Needed: the last gear of a robot vacuum's wheel drive, 120,000 a year. It turns the axle at 85 rpm with 0.3 N m, and 0.8 N m when the wheel jams.

Datum is the outer face of the axle's bearing; heights run away from it along the axle.

- Bearing: inner ring 8.2 mm in outside diameter. The outer ring stands still.
- Axle: round, 6 mm, up to 5.7 mm; then a hexagon, 8 mm across flats, to 8.1 mm.
- Driving pinion: module 0.8, 12 teeth, 20°, profile shift +0.3, 21.6 mm from the axle, from 3.6 to 8.1 mm. The ratio is 3.5.
- On the pinion's shaft, below 3.6 mm, turns a larger gear of 14.8 mm tip radius.
- The case cover's inside is at 8.7 mm.

The case is greased and closed. The part must also set the axle's position against the bearing.

The ratio gives 42 teeth of module 0.8. A shift of −0.3 balances the pinion's +0.3 and keeps the 21.6 mm centre distance.

At 0.8 N m the tooth force is 0.8 / 0.0168 = 48 N. The negative shift and the backlash leave a tooth 1.41 mm thick at its root, which lowers the form factor to 0.255. On a 3.9 mm face, with all the force at one tooth's tip, that bends the tooth at 48 / (3.9 × 0.8 × 0.255) = 60 MPa. Acetal yields at about 65 MPa, so it bears a short jam with little to spare, though at the tip a second tooth shares the load (contact ratio 1.4). It runs well in grease and moulds with finished teeth.

The tooth roots have a radius of 0.2 mm. With so little to spare they can't be sharp corners, where acetal cracks first. The radius also thickens the root a little, which the sum above leaves out. It ends 0.19 mm above the root circle; the pinion's tips stay 0.28 mm off that circle and clear it.

The toothed disc starts at 4.2 mm, just above the neighbouring gear. Below it the hub narrows to 10 mm, since that gear comes within 6.8 mm of the axle. The hub ends in an 8.2 mm collar that touches only the bearing's inner ring.

A hexagonal socket, 8 mm across flats and 2.4 mm deep, takes the torque; the rest of the bore is 6.05 mm. A ring-shaped recess 1.8 mm deep evens out the wall between hub and rim.

CAD program (build123d, mm):

```python
"""Output gear. The bearing's outer face, from which the brief counts heights, is at z = 4.3."""

from math import acos, cos, pi, radians, sin, tan
from build123d import *

SIDES = (1, -1)  # left, right
DRAFT = 1
SHIFT, BACKLASH = 0.3, 0.06
FINE = 0.5
WHEEL_STAGES = ((FINE, 12, 48), (0.6, 12, 48), (0.8, 12, 42))


def post(d, z, draft=0.0, mode=Mode.ADD):
    """A round post or cored hole of diameter d at z[0] that narrows by its draft toward z[1]."""
    height, foot = abs(z[1] - z[0]), Plane((0, 0, z[0]), (1, 0, 0), (0, 0, z[1] - z[0]))
    body = Solid.make_cone(d / 2, d / 2 - height * tan(radians(draft)), height, foot) if draft else Solid.make_cylinder(d / 2, height, foot)
    add(body, mode=mode)


def outline(points, plane=Plane.XY):
    """A flat face through the points; a third number rounds that corner."""
    face = Face(Wire.make_polygon([p[:2] for p in points]))
    for p in (p for p in points if len(p) > 2):
        face = face.fillet_2d(p[2], [face.vertices().sort_by_distance((*p[:2], 0))[0]])
    return plane * (face if face.normal_at().Z > 0 else -face)


def section(*points):
    """A half section (r, z) to revolve about z."""
    return outline(points, Plane.XZ)


def gear_outline(module, teeth, shift):
    """Involute teeth, 20 degrees, with one tooth on +x."""
    pitch, involute = module * teeth / 2, lambda a: tan(a) - a
    base, root, tip = pitch * cos(radians(20)), pitch - module * (1.25 - shift), pitch + module * (1 + shift - 0.1 * (shift > 0))
    start = max(base, root)
    half = lambda r: (pi / 2 + 2 * shift * tan(radians(20)) - BACKLASH / module) / teeth + involute(radians(20)) - involute(acos(min(base / r, 1)))
    at = lambda k, r, s: (r * cos(2 * pi * k / teeth + s * half(r)), r * sin(2 * pi * k / teeth + s * half(r)))
    edges = []
    for k in range(teeth):
        for s in SIDES:
            edges.append(Edge.make_three_point_arc(*(at(k, r, s) for r in (start, (start + tip) / 2, tip))))
            if root < start:
                edges.append(Edge.make_line(at(k, root, s), at(k, start, s)))
        edges += [Edge.make_line(at(k, tip, -1), at(k, tip, 1)), Edge.make_line(at(k, root, 1), at(k + 1, root, -1))]
    face = Face(Wire(edges))
    return face if face.normal_at().Z > 0 else -face


with BuildPart() as gear:
    extrude(Pos(0, 0, 8.5) * gear_outline(*WHEEL_STAGES[2][::2], -SHIFT), 3.9)
    fillet(gear.edges().filter_by(Axis.Z).group_by(SortBy.DISTANCE)[0], 0.2)  # the roots of the teeth
    revolve(section((6.4, 12.4), (6.5, 10.6), (13, 10.6), (13.1, 12.4)), Axis.Z, mode=Mode.SUBTRACT)
    post(10, (8.5, 5.2), DRAFT)
    post(8.2, (5.2, 4.3))
    post(6.05, (4, 13), mode=Mode.SUBTRACT)
    with BuildSketch(Plane.XY.offset(10)):
        RegularPolygon(4, 6, major_radius=False)
    extrude(amount=3, mode=Mode.SUBTRACT)

result = gear.part
```
